Design the end of a robot's upper arm that holds the elbow drive. Datum: elbow axis (z) at the arm's middle plane; x points away from the shoulder.

- Arm tube at x = -118: flange 132, spigot 86, eight M8 on 115, one 6 mm dowel.
- Reducer on the +z side, flange seat at z = 33: flange 138, pilot 113 reaching 20 deep, twelve M6 on 125.
- Motor mount from below, seat at z = 1: spigot 94, flange 112, six M4 on 104.
- Harness leaves below through an M32 gland at x = -89, z = -56, leaning 25° toward the elbow.
- A finger on the forearm sweeps from 0° to 125° about z, 90 out, its end at z = 18. Buffers on it, 30 across at z = 34, have faces 31 either side of its centre line. You stop them: 17 kN, 0.8 gap. At 125° a 6 mm gauge pin goes through this piece into a hole in the finger's end, 82 out, to master the joint.
- A rod sweeps above z = 51.

Every gram is lifted by the shoulder. 300 a year.

The shoulder lifts this piece, so it is aluminium A356, sand-cast on a core that carries the tube's bore in to the gland.

Reducer and motor must share an axis. Their pilots, 113 and 94, are bored in one set-up, with a shoulder between them for the reducer's back. The M6 threads are 15 deep in the surrounding wall.

The stops take the hardest load. A lug stands beyond each end of the finger's travel, its face 31.8 from the finger's centre line. The buffer presses on it with 17,000 / 707 mm² = 24 MPa. Bending is harder on it: the buffer's middle is 18 above the lug's foot at z = 16, which is about 37 long and on average 20 thick, so the stress there is 17,000 × 18 / (37 × 20² / 6) = 124 MPa. A356 yields at about 165 MPa when quenched and aged to T6, and this piece needs that treatment. A web up to z = 15 braces each lug from under the finger's path. The milled bays go down to z = 16, so the finger's end passes 2 above their floor. The lugs end at z = 48, 3 below the rod.

The gland sits on a round boss with its own sloping seat, milled on an angle plate before the main faces.

CAD program (FreeCAD, mm):

```python
"""Elbow housing."""

import math

import FreeCAD as App
import Part
from FreeCAD import Vector


def evenly(count, start=0):
    return tuple(start + 360 * k / count for k in range(count))


UPPER_ARM = 750
ELBOW_RANGE = (-35, 90)
PITCH = {4: 0.7, 6: 1, 8: 1.25}
TAP_DRILL = {4: 3.3, 6: 5, 8: 6.8}
POINT = 140  # drill point
LEAD_IN = 0.5
EDGE_BREAK = 0.5
DOWEL_D, DOWEL_L = 6, 16
ZERO_PIN = 6  # the gauge pin that is put through a joint to master it
TIGHT = 0.02  # interference of dowels
DRAFT, STOCK = 1.5, 2.5  # sand castings

# screws on a bolt circle: size, across, angles
GEAR_OUTER, GEAR_PILOT, GEAR_FLANGE, GEAR_BACK = 138, 113, 37, 57  # size 32
GEAR_SCREWS = (6, 125, evenly(12, 15))
BUFFER_LONG = 15  # polyurethane on a steel foot
STOP_GAP = 0.8  # left between a buffer and its lug at the end of the range
FINGER_W = 32
LUG_FACE = FINGER_W / 2 + BUFFER_LONG + STOP_GAP  # from the finger's middle, at the end of the range
LUG_TIP, LUG_BACK, LUG_HEEL, LUG_TOP, LUG_UNDER = 106, (96, 54), (26, 62), 48, 9  # its reach, the two ends of its back, and heights; the top rod passes 3 over it
LUG_WEB, LUG_WEB_TOP = ((52, -40), (92, -5)), 15  # braces each lug from under the finger's path: its edge, and its height
BAY_AT, BAY_Z, BAY = 69, 16, (46, 60, 8)  # the finger's room before each lug: from the axis, its floor; radial, wide, corner
TUBE_START, TUBE_LENGTH, TUBE_FLANGE, TUBE_NECK, TUBE_WALL, TUBE_PILOT = 118, 514, 132, 92, 7, 86
TUBE_SCREWS = (8, 115, evenly(8, 22.5))
SPIGOT = 3
ELBOW_COLLAR = TUBE_START + TUBE_LENGTH - UPPER_ARM
ELBOW_ROWS = [(ELBOW_COLLAR, 66, -66, 66, 0, 0), (-98, 66, -65, 64, 0, 0), (-75, 67, -42, 50, 0.15, 0.4), (-55, 69, -16, 38, 0.6, 0.9), (-30, 70, -9, 36, 0.8, 1), (0, 70, -8, 36, 0.8, 1)]
ELBOW_FACE = 33
ELBOW_MOTOR_Z = -4
ELBOW_ZERO = 82  # from the axis: a hole in the finger's end meets the one in the lower lug's web at that end of the range
MOUNT_D = 112
MOUNT_T = 5
MOUNT_PILOT = 94
MOUNT_SCREWS = (4, 104, evenly(6, 30))
ELBOW_WAY, ELBOW_WAY_L = (-89, -56), 33  # x and z of the gland through which the harness leaves the upper arm, and its hole's length
GLAND_M = 32
GLAND_SEAT, GLAND_TILT = 44, 25  # the diameter of the gland's seat, and its lean toward the elbow in degrees


def polar(radius, angle):
    return radius * math.cos(math.radians(angle)), radius * math.sin(math.radians(angle))


def plane(origin, x_dir, z_dir):
    return App.Placement(origin, App.Rotation(x_dir, z_dir.cross(x_dir), z_dir, "ZXY"))


def top(z):
    return plane(Vector(0, 0, z), Vector(1, 0, 0), Vector(0, 0, 1))


def bottom(z):
    return plane(Vector(0, 0, z), Vector(1, 0, 0), Vector(0, 0, -1))


def end(x, way):
    return plane(Vector(x, 0, 0), Vector(0, 1, 0), Vector(way, 0, 0))


def shift(x, y, z=0):
    return App.Placement(Vector(x, y, z), App.Rotation())


def put(shape, placement):
    return shape.transformed(placement.toMatrix())


def turned(corners):
    """A solid of revolution from (radius, height) corners."""
    points = [Vector(r, 0, h) for r, h in corners]
    face = Part.Face(Part.makePolygon(points + points[:1]))
    return face.revolve(Vector(0, 0, 0), Vector(0, 0, 1), 360)


def outline(corners, inset=0, z=0):
    """A convex outline from counterclockwise (x, y, radius) corners, drawn that far inside them."""
    up = Vector(0, 0, 1)
    bends = []
    for i, (x, y, r) in enumerate(corners):
        here = Vector(x, y, z)
        before = Vector(corners[i - 1][0], corners[i - 1][1], z)
        after = Vector(corners[(i + 1) % len(corners)][0], corners[(i + 1) % len(corners)][1], z)
        n1 = up.cross(here - before)
        n1.normalize()
        n2 = up.cross(after - here)
        n2.normalize()
        miter = (n1 + n2) * (1 / (1 + n1.dot(n2)))
        if r:
            middle = Vector(miter)
            middle.normalize()
            centre = here + miter * r
            bends.append([centre - n * (r - inset) for n in (n1, middle, n2)])
        else:
            bends.append([here + miter * inset])
    edges = []
    for bend, following in zip(bends, bends[1:] + bends[:1]):
        if len(bend) == 3:
            edges.append(Part.Arc(*bend).toShape())
        edges.append(Part.LineSegment(bend[-1], following[0]).toShape())
    return Part.Wire(edges)


def drafted(corners, height, draft=DRAFT):
    """A cast prism on z = 0 that narrows toward its end."""
    inset = abs(height) * math.tan(math.radians(draft))
    return Part.makeLoft([outline(corners), outline(corners, inset, height)], True, True)


def point(d):
    return d / 2 / math.tan(math.radians(POINT / 2))


def recess(on, d, depth=0, over=0, fit=False):
    """Round cut: depth under its plane, and over it."""
    r = d / 2
    mouth = [(r, -LEAD_IN), (r + LEAD_IN, 0)] if fit else [(r, over)]
    return [put(turned([(0, -depth), (r, -depth), *mouth, (0, over)]), on)]


def drilled(on, at, d, depth, drill, reach):
    """Blind holes, with their drill's point under them."""
    hole = turned([(0, -reach - point(drill)), (drill / 2, -reach), (drill / 2, -depth), (d / 2, -depth), (d / 2, 0), (0, 0)])
    return [put(hole, on * shift(x, y)) for x, y in at]


def tapped(on, circle, depth):
    """Threads are plain, at the major diameter."""
    size, across, angles = circle
    at = [polar(across / 2, angle) for angle in angles]
    return drilled(on, at, size, depth, TAP_DRILL[size], depth + 2.5 * PITCH[size])


def dowelled(on, *at):
    depth = DOWEL_L / 2 + 1
    return drilled(on, at, DOWEL_D - TIGHT, depth, DOWEL_D - 0.2, depth + 1.5)


def rim(on, d):
    """The broken edge of a round face."""
    r = d / 2
    return [put(turned([(r - 2 * EDGE_BREAK, EDGE_BREAK), (r + EDGE_BREAK, -2 * EDGE_BREAK), (r + EDGE_BREAK, EDGE_BREAK)]), on)]


def quarter(x, half, high, square, side):
    """A quarter of a limb's section, from its widest line to its crown: round at square = 0, and drafted as it gets squarer."""
    a, b, c = (v + (1 - v) * square for v in (0.3314, 0.6314, 0.8657))
    lean = math.tan(math.radians(DRAFT + 0.5)) * abs(high) * min(1, 3 * square)
    curve = Part.BezierCurve()
    curve.setPoles([Vector(x, side * p * (half - lean * q), high * q) for p, q in ((1, 0), (1, a), (c, b), (b, c), (a, 1), (0, 1))])
    return curve.toShape()


def eased(rows, count=13):
    """Rows at even steps, on curves that pass through the given ones, never overshoot them and end level."""
    rates = [[(v - u) / (b[0] - a[0]) for u, v in zip(a, b)] for a, b in zip(rows, rows[1:])]
    level = [1] + [0] * 5
    slopes = [level, *([2 * p * q / (p + q) if p * q > 0 else 0 for p, q in zip(a, b)] for a, b in zip(rates, rates[1:])), level]
    for i in range(count):
        x = rows[0][0] * (1 - i / (count - 1))
        k = max(k for k in range(len(rows) - 1) if abs(rows[k][0]) >= abs(x))
        h = rows[k + 1][0] - rows[k][0]
        t = (x - rows[k][0]) / h
        yield [(1 + 2 * t) * (1 - t) ** 2 * a + t * (1 - t) ** 2 * h * p + t * t * (3 - 2 * t) * b + t * t * (t - 1) * h * q for a, b, p, q in zip(rows[k], rows[k + 1], slopes[k], slopes[k + 1])]


def limb(rows):
    """A casting's skin: lofted along x through its rows, and closed at x = 0 by half a turn of the last one about z."""
    sections = []
    for x, half, down, up, below, above in eased(rows):
        quarters = ((up, above, 1), (up, above, -1), (down, below, -1), (down, below, 1))
        sections.append(Part.Wire([quarter(x, half, high, square, side) for high, square, side in quarters]))
    loft = Part.makeLoft(sections, True, False, False, 8)
    neck = [face for face in loft.Faces if abs(face.CenterOfMass.x) > 1]
    _, half, down, up, below, above = rows[-1]
    side = math.copysign(1, rows[0][0])
    barrel = [quarter(0, half, high, square, side).revolve(Vector(0, 0, 0), Vector(0, 0, 1), 180) for high, square in ((down, below), (up, above))]
    skin = Part.makeCompound(neck + barrel)
    skin.sewShape()
    return Part.makeSolid(Part.Shell(skin.Faces))


def collar_cuts(face):
    """Where a tube is bolted on."""
    return [
        recess(face, TUBE_PILOT, SPIGOT + 0.5, fit=True),
        tapped(face, TUBE_SCREWS, 2 * TUBE_SCREWS[0]),
        dowelled(face, (TUBE_SCREWS[1] / 2, 0)),
        rim(face, TUBE_FLANGE),
    ]


def funnel(start, way, long, small):
    """The room behind a collar: the tube's bore, narrowing toward the joint."""
    bore = TUBE_NECK / 2 - TUBE_WALL
    return put(turned([(0, -1), (bore, -1), (bore, 12), (small / 2, long - 4), (small / 2 - 4, long), (0, long)]), end(start, way))


ELBOW_ENDS = [(App.Placement(Vector(0, 0, 0), App.Rotation(Vector(0, 0, 1), 90 - angle)), side) for angle, side in zip(ELBOW_RANGE, (1, -1))]  # x: the finger at each end of the range; and its lug's side
ELBOW_WAY_SEAT = plane(Vector(ELBOW_WAY[0], 0, ELBOW_WAY[1]), Vector(0, 1, 0), App.Rotation(Vector(0, 1, 0), -GLAND_TILT).multVec(Vector(0, 0, -1)))


def elbow_lug(side):
    """A stop lug on that side of the finger, with its web."""
    face = LUG_FACE - STOCK - 1
    toe, heel = (LUG_TIP, face, 3), (*LUG_HEEL, 0)
    back = [(LUG_TIP, LUG_FACE + 3, 3), (*LUG_BACK, 3), heel]
    web = [(*LUG_WEB[0], 0), (*LUG_WEB[1], 3), toe]

    def sided(corners):
        return [(x, side * y, r) for x, y, r in corners][::side]

    lug = drafted(sided([(LUG_WEB[0][0], face, 0), toe, *back]), LUG_TOP)
    brace = drafted(sided([*web, (LUG_TIP, LUG_FACE + 1, 0), heel]), LUG_WEB_TOP)  # its back is inside the lug
    under = drafted(sided([*web, *back]), -LUG_UNDER, 2 * DRAFT)
    return lug.fuse(brace).fuse(under).removeSplitter()


def gland_boss():
    """Round and drafted, and cut off a machining allowance over the gland's sloping seat."""
    r, long = GLAND_SEAT / 2 + 1, 55
    boss = Part.makeCone(r, r - long * math.tan(math.radians(DRAFT)), long, Vector(ELBOW_WAY[0] + 1, 0, -10), Vector(0, 0, -1))
    beyond = Part.makeCylinder(2 * GLAND_SEAT, GLAND_SEAT)
    return boss.cut(put(beyond, ELBOW_WAY_SEAT * shift(0, 0, STOCK)))


def elbow_skin():
    skin = limb(ELBOW_ROWS)
    for placement, side in ELBOW_ENDS:
        skin = skin.fuse(put(elbow_lug(side), placement))
    return skin.fuse(gland_boss()).removeSplitter()


def stop_bay(placement, side):
    """The finger's room at one end of the range; its wall on that side is the lug's face."""
    radial, wide, corner = BAY
    x, y = radial / 2, wide / 2
    floor = Part.Face(outline([(-x, -y, corner), (x, -y, corner), (x, y, corner), (-x, y, corner)]))
    room = floor.extrude(Vector(0, 0, LUG_TOP - BAY_Z + 1))
    return [put(room, placement * shift(BAY_AT + radial / 2, side * (LUG_FACE - wide / 2), BAY_Z))]


def lug_edge(placement, side):
    """Along the top of that lug's face."""
    radial, _, corner = BAY
    long = radial - corner
    points = [Vector(-long / 2, y, z) for y, z in ((0, -EDGE_BREAK), (2 * EDGE_BREAK, EDGE_BREAK), (-2 * EDGE_BREAK, EDGE_BREAK))]
    vee = Part.Face(Part.makePolygon(points + points[:1])).extrude(Vector(long, 0, 0))
    return [put(vee, placement * shift(BAY_AT + (radial + corner) / 2, side * LUG_FACE, LUG_TOP))]


ELBOW_RECESS, MOUNT_SEAT = GEAR_BACK - GEAR_FLANGE + 0.1, ELBOW_MOTOR_Z + MOUNT_T
ELBOW_CUTS = [
    # reducer
    recess(top(ELBOW_FACE), GEAR_OUTER + 6, over=22),
    recess(top(ELBOW_FACE), GEAR_PILOT, ELBOW_RECESS, fit=True),
    tapped(top(ELBOW_FACE), GEAR_SCREWS, 15),
    # lower and upper bay, and their lugs' edges
    stop_bay(*ELBOW_ENDS[0]),
    stop_bay(*ELBOW_ENDS[1]),
    lug_edge(*ELBOW_ENDS[0]),
    lug_edge(*ELBOW_ENDS[1]),
    # zero hole
    recess(top(BAY_Z) * shift(*polar(ELBOW_ZERO, 90 - ELBOW_RANGE[0])), ZERO_PIN, BAY_Z + LUG_UNDER + 1),
    # motor mount
    recess(bottom(MOUNT_SEAT), MOUNT_D + 1, over=22),
    recess(bottom(MOUNT_SEAT), MOUNT_PILOT, ELBOW_FACE - ELBOW_RECESS - MOUNT_SEAT, fit=True),
    # gland
    recess(ELBOW_WAY_SEAT, GLAND_SEAT + 4, over=8),
    recess(ELBOW_WAY_SEAT, GLAND_M, ELBOW_WAY_L, STOCK + 1),
    tapped(bottom(MOUNT_SEAT), MOUNT_SCREWS, 6.5),
    *collar_cuts(end(ELBOW_COLLAR, -1)),
]

housing = elbow_skin().cut(funnel(ELBOW_COLLAR, 1, 44, 40))
for tools in ELBOW_CUTS:
    for tool in tools:
        housing = housing.cut(tool)
housing = housing.removeSplitter().Solids[0]

# The edge where the mount's seat opens in the skin, from the lower lug's web round the neck to the upper lug's
seat_r = (MOUNT_D + 1) / 2
mouth = [
    e for e in housing.Edges
    if e.Length > 2
    and e.CenterOfMass.z < -5
    and all(abs(math.hypot(v.X, v.Y) - seat_r) < 0.01 for v in e.Vertexes)
    and (e.CenterOfMass.x < -10 or e.CenterOfMass.y < -40)
]
result = housing.makeChamfer(EDGE_BREAK, mouth)
Part.show(result)
```
